A solenoid that unlocks a guard door needs a top plate to pass the flux from its U-shaped steel frame into the moving core. 30,000 a year, dry housing, -20 to 60 °C.

Heights are from the plate's underside, on the core's axis:
- Frame: two legs, 24 mm deep, outer faces 33 mm apart, carry the plate at height 0. Each has a lug in its middle, 8 mm wide and 2 mm thick, flush with the leg's outer face. The lugs are staked over the plate at 2 mm height.
- Core: 12.3 mm across, sliding 3.5 mm. Its top end never comes lower than 4 mm.
- Brass guide tube round the core: 13 mm outside, passing right through the plate.

Space is 35 x 28 mm. Height is limited to 2.6 mm, but within 9 mm of the axis 7 mm is free. Side gaps cost pull, so keep the path into the core short and broad.

Flux has to cross the brass tube to reach the core, and that gap costs pull. A 13.1 mm hole passes the 13 mm tube and leaves (13.1 - 12.3) / 2 = 0.4 mm between steel and core.

The lugs are staked at 2 mm, so the plate is 2 mm thick. A bare hole would face the core with only π x 12.3 x 2 = 77 mm². I therefore draw up a collar round it, 2 mm high with a 1 mm wall, which doubles the area to 155 mm². It ends at 4 mm, the lowest place of the core's top end, and at 15.1 mm across it stays inside the zone where height is free.

The outline is 33 x 24 mm, so the plate covers both legs. A notch 8.1 mm wide and 2.05 mm deep at each end takes a lug.

DC01 sheet is magnetically soft and draws well. Collar and outline are made in one progressive die, and the plate is zinc plated.

CAD program (CadQuery, mm):

```python
"""Yoke plate."""

import cadquery as cq

YOKE_T = 2
YOKE_W = 33
YOKE_D = 24
LUG_W = 8
PLATE_COLLAR = 2
GUIDE_D = 13

plate = (
    cq.Workplane("XY")
    .rect(YOKE_W, YOKE_D)
    .extrude(YOKE_T)
    .edges("|Z")
    .fillet(1)
)

notches = (
    cq.Workplane("XY")
    .pushPoints([(-YOKE_W / 2, 0), (YOKE_W / 2, 0)])
    .rect(2 * (YOKE_T + 0.05), LUG_W + 2 * 0.05)
    .extrude(YOKE_T)
)

collar = (
    cq.Workplane("XY")
    .circle(GUIDE_D / 2 + 0.05 + YOKE_T / 2)
    .extrude(YOKE_T + PLATE_COLLAR)
)

bore = (
    cq.Workplane("XY")
    .circle(GUIDE_D / 2 + 0.05)
    .extrude(YOKE_T + PLATE_COLLAR)
)

result = plate.cut(notches).union(collar).cut(bore)
```
